Design the cap for the top of a rover's right lift post. From the lift shaft's axis, u runs inward and v aft; h is height above the post's end.

- Post: aluminium channel, 4 mm wall, open inward, u −17.5 to 14.5, v −15 to 35.
- Shaft: 8 mm, ends at h 15. It needs guiding sideways, about 25 N, and is free lengthwise.
- Bellows round the shaft: 21 mm folds; its 5 mm cuff, 17.6 mm bore, ends at h 12 and is tied on from aft. It must breathe through an 8 mm mesh disc.
- The rising beam must stop at h −50, hitting a 3 mm rubber buffer at u 19, v −6, with 40 N.
- A switch, 6 × 60 mm, stands at u 19.5, v 4, its face at h −46.
- A cross beam, 5 mm thick, lies on the post's front face, with 3.5 mm screws at u 20, h −33 and −9.
- A jack screw stands on the post's end at v 32.5.

Salt, sun, sand. Ten needed yearly.

Seven neighbours meet here in a space of a few centimetres, with small loads, so one piece printed in PA12 powder replaces a bracket assembly.

A 3 mm lid lies on the post's end. A 5 mm plug fits into the channel with 0.2 mm play, and a lip hooks over the outer web. The lid stops 7.5 mm short of the post's rear face and leaves that end to the jack screw.

Beside the channel's open side a pillar hangs down to h −47, which with the 3 mm buffer stops the beam at h −50. Its section is 10.8 × 25 mm, so 40 N gives well under 1 MPa. It also holds the switch in a 6.3 mm bore and takes the cross beam's screws.

Over the shaft stands a cup, 23 mm inside, with an 18 mm spigot for the cuff. The cup is open aft, where the tie is drawn tight. The shaft slides in an 8.2 mm bore. A 2 mm air way through the spigot ends in a 4 mm mouth on top, where the mesh disc sticks. If the shaft's bore were open on top too, a gap of up to 0.2 mm beside the shaft would let fine sand in past the mesh. So the cup's top lies at h 18, and the bore ends blind at h 16, 1 mm above the shaft.

The model, in build123d:

```python
"""Right head, built as the left one and then mirrored.

It lies in the rover's coordinates: the shaft's axis is at x -164.5, y -82, and the post's end at z 540; +x points inward, +y aft.
"""

from build123d import *

AFT = Vector(0, 1, 0)
UP = Vector(0, 0, 1)
SIDES = (1, -1)
CUT = Mode.SUBTRACT
STANDING, HANGING = (Align.CENTER, Align.CENTER, Align.MIN), (Align.CENTER, Align.CENTER, Align.MAX)
PLAY = 0.2  # round a printed piece
GLUE_GAP = 0.3
LEAD_IN = 0.5
PILOT = {2.2: 1.7, 2.9: 2.3, 3.5: 2.7, 3.9: 3.1}  # for screws that form their thread in nylon
BUFFER_T = 3
RAIL_X = 150
RAIL_OVERHANG = 45
PLUG_FLANGE = 2
POST_DEPTH, POST_W, POST_WALL, POST_Z = 50, 32, 4, (115, 540)  # channel, open inward
POST_REAR = -RAIL_OVERHANG - PLUG_FLANGE
POST_FRONT = POST_REAR - POST_DEPTH
POST_PITCH = 16
BEAM_SCREW_Z = (507, 531)
GUIDE_X = 164.5
GUIDE_Y = -82
GUIDE_D = 8
BUSH_CAP = (18, 1.5)
LIFT_BELLOWS = (9.5, 21, 40, BUSH_CAP[0])
CUFF = 5
AIR_WAY_D = 2
AIR_WAY_IN = 2
VENT_MOUTH = (4, 1.5)
VENT_ASIDE = 1.5
LIFT_RANGE = (-135, 135)
SLIDER_BACK = -72
SLIDER_TOP = 355
LEDGE_X = 139
SENSOR_AT = (145, -78)
HEAD_PLUG = 5
HEAD_LID = 3
HEAD_SEAT, BELLOWS_ROOM, HEAD_WALL = 552, 23, 2  # the upper bellows ends in a cup over the post
CUP_TOP, BORE_TOP = 558, 556  # the shaft ends at 555, in a blind bore that keeps the sand out
SENSOR_D = 6
SENSOR_L = 60
TOP_BEAM_T = 5
JACK_IN = 2.5


def seat(at, out, x_dir=None):
    """A place whose z points out of the work, as a screw's head does."""
    return Location(Plane(at, x_dir=x_dir, z_dir=out))


def both(points, out):
    """Seats on the left side, then their mirror images."""
    return [seat((side * x, y, z), (side * out.X, out.Y, out.Z)) for side in SIDES for x, y, z in points]


def on_side(seats, side=1):
    return [place for place in seats if place.position.X * side > 0]


def within(frames, places):
    return [frame * place for frame in frames for place in places]


FLIP = Rot(180, 0, 0)


def block(x, y, z, mode=Mode.ADD):
    """A box between three pairs of limits."""
    with Locations((min(x), min(y), min(z))):
        Box(*(abs(b - a) for a, b in (x, y, z)), align=Align.MIN, mode=mode)


def boss(places, d, length, mode=Mode.ADD):
    with Locations(*places):
        Cylinder(d / 2, length, align=STANDING, mode=mode)


def holes(seats, d, depth, below=0):
    with Locations(*[place * Pos(0, 0, -below) for place in seats]):
        Cylinder(d / 2, depth, align=HANGING, mode=CUT)


def bore(seats, d, depth):
    """A hole with a lead-in at its mouth."""
    holes(seats, d, depth)
    with Locations(*seats):
        Cone(d / 2, d / 2 + LEAD_IN, LEAD_IN, align=HANGING, mode=CUT)


BEAM_SCREWS, HEAD_SCREWS = (both([(x, POST_FRONT - TOP_BEAM_T, z) for x in xs for z in BEAM_SCREW_Z], -AFT)
                            for xs in ([GUIDE_X + v * POST_PITCH / 2 for v in SIDES], [(LEDGE_X + RAIL_X) / 2]))


def on_guides(z, out=UP):
    return both([(GUIDE_X, GUIDE_Y, z)], out)


LIFT_AIR_X = GUIDE_X - LIFT_BELLOWS[3] / 2 + AIR_WAY_IN
HEAD_VENTS = both([(LIFT_AIR_X - VENT_ASIDE, GUIDE_Y, CUP_TOP)], UP)
PILLAR_BOTTOM = SLIDER_TOP + LIFT_RANGE[1] + BUFFER_T
IN_POST_X, IN_POST_Y = (RAIL_X, RAIL_X + POST_W - POST_WALL - PLAY), (POST_FRONT + POST_WALL + PLAY, POST_REAR - POST_WALL - PLAY)


def make_left_head():
    top, lid = POST_Z[1], POST_Z[1] + HEAD_LID
    spigot = on_side(on_guides(HEAD_SEAT - CUFF, -UP))
    with BuildPart() as head:
        block((LEDGE_X, RAIL_X + POST_W), (POST_FRONT, POST_REAR - 3 * JACK_IN), (top, lid))  # leaves the post's end to the jack screw
        block(IN_POST_X, IN_POST_Y, (top - HEAD_PLUG, top))
        block((RAIL_X + POST_W + PLAY, RAIL_X + POST_W + HEAD_LID), (POST_FRONT, SLIDER_BACK), (top - HEAD_PLUG, lid))  # hooks over the post's web
        block((RAIL_X, RAIL_X + POST_W + HEAD_LID), (POST_FRONT, SLIDER_BACK), (top, lid))
        block((LEDGE_X, RAIL_X - PLAY), (POST_FRONT, SLIDER_BACK), (PILLAR_BOTTOM, lid))  # carries buffer and home switch
        boss(on_side(on_guides(lid)), BELLOWS_ROOM + 2 * HEAD_WALL, CUP_TOP - lid)
        block((RAIL_X, RAIL_X + POST_W), (GUIDE_Y + HEAD_WALL, POST_REAR), (lid, HEAD_SEAT), CUT)  # the cup is open aft, where the tie is drawn
        holes(on_side(on_guides(HEAD_SEAT)), BELLOWS_ROOM, HEAD_SEAT - top + HEAD_PLUG)
        boss(within(spigot, [FLIP]), LIFT_BELLOWS[3], CUFF)
        bore(spigot, GUIDE_D + PLAY, BORE_TOP - HEAD_SEAT + CUFF)  # the shaft's end is free
        boss([Pos(LIFT_AIR_X, GUIDE_Y, HEAD_SEAT - CUFF)], AIR_WAY_D, CUP_TOP - HEAD_SEAT + CUFF, CUT)
        holes(on_side(HEAD_VENTS), *VENT_MOUTH)
        boss([Pos(*SENSOR_AT, PILLAR_BOTTOM)], SENSOR_D + GLUE_GAP, SENSOR_L, CUT)
        holes(on_side(HEAD_SCREWS), PILOT[3.5], 18)
    return head.part


head = make_left_head()
left = head

with BuildPart() as right:
    mirror(left, about=Plane.YZ)

result = right.part
```
